Behind the two jaws of a rivet gun, inside a 9.5 mm bore, a small part passes on the push of a spring. The jaws' rear ends are bevelled 25° from the crosswise plane, in a vee 6.6 mm across, and the push must also help to spread them. The spring has a 6.5 mm bore and an 8.5 mm outside diameter, and seats 11 mm behind the vee's root.

It pushes with 8 N when the jaws are shut and up to 17 N as they open and drive the part back some 5 mm. Spent rivet stems up to 2.8 mm thick, with burred ends, must fall through the middle. The jaws rub on it at every stroke. Annual quantity: 50,000.

Loads are tiny, so wear and the shape decide. The nose is a chisel: two flats at 25° meet in a ridge that enters the jaws' vee and wedges them apart. It is 6.6 mm across. Behind it a 9.2 mm collar guides the part in the bore, with 0.15 mm a side, and gives the spring its seat. A 6.3 mm tail keeps the spring centred.

Each of the three steps is 5.5 mm long. The collar is therefore long enough not to tip much, and its rear face lies 11 mm from the ridge. A 3.5 mm bore runs right through, 0.7 mm wider than the thickest stem, to pass burrs.

Metal injection moulding gives wedge, steps and bore in one shot. The mould parts at the collar's rear edge, and the outside has 0.5° of draft away from it both ways. I use 42CrMo4, hardened against the jaws' rubbing and blackened.

CAD program (FreeCAD, mm):

```python
"""Pusher."""

from math import radians, tan

import FreeCAD as App
import Part
from FreeCAD import Vector

STEM_WAY = 3.5  # the spent mandrel's way out
WEDGE, WEDGE_D = 25, 6.6  # the pusher's nose and the jaws' rear bevels
WEDGE_H = WEDGE_D / 2 * tan(radians(WEDGE))
COLLAR_D, PUSHER_TAIL_D, PUSHER_STEP, PUSHER_DRAFT = 9.2, 6.3, 5.5, 0.5


def turned(profile):
    """A solid of revolution about z, from (radius, z) corners."""
    points = [Vector(r, 0, z) for r, z in profile]
    face = Part.Face(Part.makePolygon(points + points[:1]))
    return face.revolve(Vector(0, 0, 0), Vector(0, 0, 1), 360)


step, lean = PUSHER_STEP, PUSHER_STEP * tan(radians(PUSHER_DRAFT))
bore, nose, collar, tail = STEM_WAY / 2, WEDGE_D / 2, COLLAR_D / 2, PUSHER_TAIL_D / 2
pusher = turned([(bore, 0), (nose - lean, 0), (nose, step), (collar - lean, step), (collar, 2 * step), (tail, 2 * step), (tail - lean, 3 * step), (bore, 3 * step)])
corners = [(0, 0), (-nose, WEDGE_H), (-nose, -1), (nose, -1), (nose, WEDGE_H), (0, 0)]
outline = Part.makePolygon([Vector(-WEDGE_D, y, z) for y, z in corners])
wedge = Part.Face(outline).extrude(Vector(2 * WEDGE_D, 0, 0))

result = pusher.cut(wedge)
Part.show(result)
```
